A keyboard flap 156 mm high tips out of a 1.5 mm steel front panel, and a bracket at each end holds its pivot. Measure from the panel's front face and the shut flap's lower edge. The M5 pivot screw is 30 mm up and 24 mm in. A urethane buffer on an M6 screw, which stops the open flap, is 16 mm up and 46 mm in. At one end a magnetic catch needs two M4 screws, 75 and 105 mm up and 38.5 mm in. The bracket's inner face stands 2.5 mm outside the flap's end. If someone leans 100 N on a corner of the open flap, one buffer takes 570 N upward and its pivot 670 N downward. Eighty brackets a year are wanted.

All the screws point the same way, so the bracket can be one flat plate standing on edge behind the panel. I cut it by laser from 5 mm S235. That thickness gives the M6 screw five turns of thread and the M5 six, which saves loose nuts in a cramped place.

The plate is as high as the flap, 156 mm, and reaches 58 mm in, 12 mm past the buffer's centre. Its long front edge is welded to the panel. The two large forces nearly cancel within the plate; what reaches the weld is the 100 N and its moment of about 10 N m, under 1 MPa in a section of 5 x 156 mm.

Both ends get the catch holes, though only one uses them. The holes go right through, so one drawing serves left and right. The threads are drilled and tapped after cutting.

CAD program (build123d, mm):

```python
"""Flap lug. Stands behind the keyboard panel, beside the flap; y points down from the middle of the shut flap's height, and z inward from the panel's front face."""

from build123d import *

SKIN = 1.5
BRACKET = 3
WAYS = {"+X": (1, 0, 0), "-X": (-1, 0, 0), "+Y": (0, 1, 0), "-Y": (0, -1, 0), "+Z": (0, 0, 1), "-Z": (0, 0, -1)}
CUT = Mode.SUBTRACT


def both(half, about=0):
    """Two places, one to each side of a middle."""
    return about - half, about + half


def grid(xs, ys, zs):
    """Every spot that the given coordinates make."""
    xs, ys, zs = (v if isinstance(v, (list, tuple)) else [v] for v in (xs, ys, zs))
    return [(x, y, z) for x in xs for y in ys for z in zs]


def frame(origin, x, z):
    """A place whose own x and z point the named ways."""
    return Location(Plane(origin, x_dir=WAYS[x], z_dir=WAYS[z]))


def facing(spot, way):
    """A place on a face that looks the named way."""
    return frame(spot, "+Y" if way[1] == "X" else "+X", way)


PIVOT_SIZE = 5
CATCH_DEEP = 37
CATCH_HOLES = both(15)
FLAP_H = 156
FLAP_T = BRACKET  # the open flap bears the hands that lean on it
FLAP_PIVOT_UP, FLAP_PIVOT_IN = 30, 24
FLAP_PIVOT = (0, FLAP_H / 2 - FLAP_PIVOT_UP, FLAP_PIVOT_IN)
FLAP_LUG_T = 5
FLAP_LUG_DEEP = 58
FLAP_CATCH_Y, FLAP_CATCH_DEEP = -12, CATCH_DEEP + FLAP_T - SKIN
FLAP_BUFFER_D = 14
FLAP_BUFFER = (FLAP_PIVOT[1] + FLAP_PIVOT_IN - FLAP_T - FLAP_BUFFER_D / 2, 46)  # the open flap's tail comes up against it


def bore(way, spots, d, depth):
    with Locations(*[facing(spot, way) for spot in spots]):
        Cylinder(d / 2, depth, align=(Align.CENTER, Align.CENTER, Align.MAX), mode=CUT)


def outline(plane, corners):
    """A closed sketch; a corner (u, v, radius) is rounded."""
    with BuildSketch(plane) as sketch:
        with BuildLine():
            Polyline(*[corner[:2] for corner in corners], close=True)
        make_face()
        for u, v, radius in (corner for corner in corners if len(corner) == 3):
            fillet(sketch.vertices().sort_by_distance((u, v, 0))[0], radius)
    return sketch.sketch


with BuildPart() as lug:
    corners = [(-FLAP_H / 2, SKIN), (FLAP_H / 2, SKIN), (FLAP_H / 2, FLAP_LUG_DEEP, 5), (-FLAP_H / 2, FLAP_LUG_DEEP, 5)]
    extrude(outline(Plane.YZ, corners), FLAP_LUG_T / 2, both=True)
    bore("+X", [(FLAP_LUG_T / 2, *FLAP_PIVOT[1:])], PIVOT_SIZE, FLAP_LUG_T)
    bore("+X", [(FLAP_LUG_T / 2, *FLAP_BUFFER)], 6, FLAP_LUG_T)
    bore("+X", grid(FLAP_LUG_T / 2, [FLAP_CATCH_Y + y for y in CATCH_HOLES], FLAP_CATCH_DEEP), 4, FLAP_LUG_T)

result = lug.part
```
